Two vacuum reserve tanks lie side by side above a pair of pumps. One piece at each end must close both tanks and stand them on the floor, 300 a year.

Heights are from the floor tray; distances outward are from the tanks' end.
- Tanks: steel tube, 90 mm outside, 3 mm wall, axes level, 96 mm apart and 172 mm up.
- Floor screws: two M6, 50 mm apart, 32 mm outward, driven from above.
- Each tank needs two M12 × 1.5 ports per end. Fittings are up to 30 mm square, with threads 6 mm long.
- Hoses and leads of the pumps cross the end plane between heights 50 and 100, within 55 mm of the middle.

The vacuum reaches -0.7 bar and must not leak. The machine jolts over sills.

One bent plate does both jobs: the upright part closes the tanks, and the foot stands on the tray. It is S235, 6 mm, laser-cut and bent once.

Vacuum hardly loads it; 0.07 MPa on an 84 mm disc gives under 3 MPa. The ports set the thickness, because 6 mm holds four turns of their thread, the full length of the fittings. They are tapped after the tanks are welded on, so heat and spatter cannot spoil them.

The upright part is 200 mm wide and 224 mm high, which leaves 7 mm for the weld beside and above the tubes. Between them there are only 6 mm, so the two welds run together there. The ports lie 20 mm above and below each axis; that 40 mm pitch lets a 30 mm square fitting turn past its neighbour.

The foot reaches 48 mm outward, so a key gets at its screws from above. A window of 120 × 60 mm, with 12 mm corners, passes the pumps' hoses and leads.

The model, in build123d:

```python
"""Tank end."""

from math import acos, sin, tan
from build123d import *

TRAY_Z = 200
TANK_L = 240
TANK_X = 188
TANK_PITCH = 96
TANK_Z = 372
TANK_END_T = 6
TANK_PORTS = 20


def joined(arcs):
    """A face from its corners' edges in order: (start, middle, end), with no middle at a sharp corner."""
    edges = []
    for (a, middle, b), after in zip(arcs, arcs[1:] + arcs[:1]):
        if middle is not None:
            edges.append(Edge.make_three_point_arc(a, middle, b))
        if (after[0] - b).length > 1e-6:
            edges.append(Edge.make_line(b, after[0]))
    face = Face(Wire(edges))
    return face if face.normal_at().Z > 0 else -face


def rounded(*corners):
    """A polygon whose corners are (x, y) or (x, y, radius)."""
    points, arcs = [Vector(*c[:2]) for c in corners], []
    for k, (corner, p) in enumerate(zip(corners, points)):
        if len(corner) < 3:
            arcs.append((p, None, p))
            continue
        back, ahead = (points[k - 1] - p).normalized(), (points[(k + 1) % len(points)] - p).normalized()
        half, radius = acos(back.dot(ahead)) / 2, corner[2]
        arcs.append((p + back * radius / tan(half), p + (back + ahead).normalized() * radius * (1 / sin(half) - 1), p + ahead * radius / tan(half)))
    return joined(arcs)


def folded(path, thickness, radius):
    """The section of a bent strip: path is one of its faces, and the metal lies to the left of it."""
    points = [Vector(*p) for p in path]
    normals = [Vector(0, 0, 1).cross(b - a).normalized() for a, b in zip(points, points[1:])]
    near, far = [path[0]], [tuple(points[0] + normals[0] * thickness)[:2]]
    for p, m, n in zip(points[1:], normals, normals[1:]):
        left = m.cross(n).Z > 0
        near.append((p.X, p.Y, radius + thickness * left))
        far.append((*tuple(p + (m + n) * thickness / (1 + m.dot(n)))[:2], radius + thickness * (not left)))
    return rounded(*near, path[-1], tuple(points[-1] + normals[-1] * thickness)[:2], *far[::-1])


def at(origin, z=(0, 0, 1), x=None):
    """The place whose z points the given way."""
    return Plane(origin, z_dir=z, x_dir=x or ((1, 0, 0) if abs(Vector(z).normalized().X) < 0.9 else (0, 1, 0))).location


def holes(diameter, *places):
    """Holes right through, along z or along the z of each place."""
    with Locations(*places):
        Cylinder(diameter / 2, 3000, mode=Mode.SUBTRACT)


TANK_SCREWS = [(TANK_X + x, y) for y in (-152, 152) for x in (-25, 25)]


def make_tank_end():
    height, half = TANK_Z - TRAY_Z, TANK_PITCH / 2 + 52
    with BuildPart() as end:
        extrude(Plane.YZ * folded([(0, height + 52), (0, 0), (48, 0)], TANK_END_T, 8), half, both=True)
        extrude(Plane.XZ * rounded((-60, 45, 12), (60, 45, 12), (60, 105, 12), (-60, 105, 12)), 10, both=True, mode=Mode.SUBTRACT)
        holes(12, *(at((x * TANK_PITCH / 2, 0, height + z * TANK_PORTS), (0, 1, 0)) for x in (-1, 1) for z in (-1, 1)))  # M12x1.5 ports
        holes(6.6, *((x - TANK_X, y - TANK_L / 2) for x, y in TANK_SCREWS if y > 0))
    return end.part


result = make_tank_end() if callable(make_tank_end) else make_tank_end
```
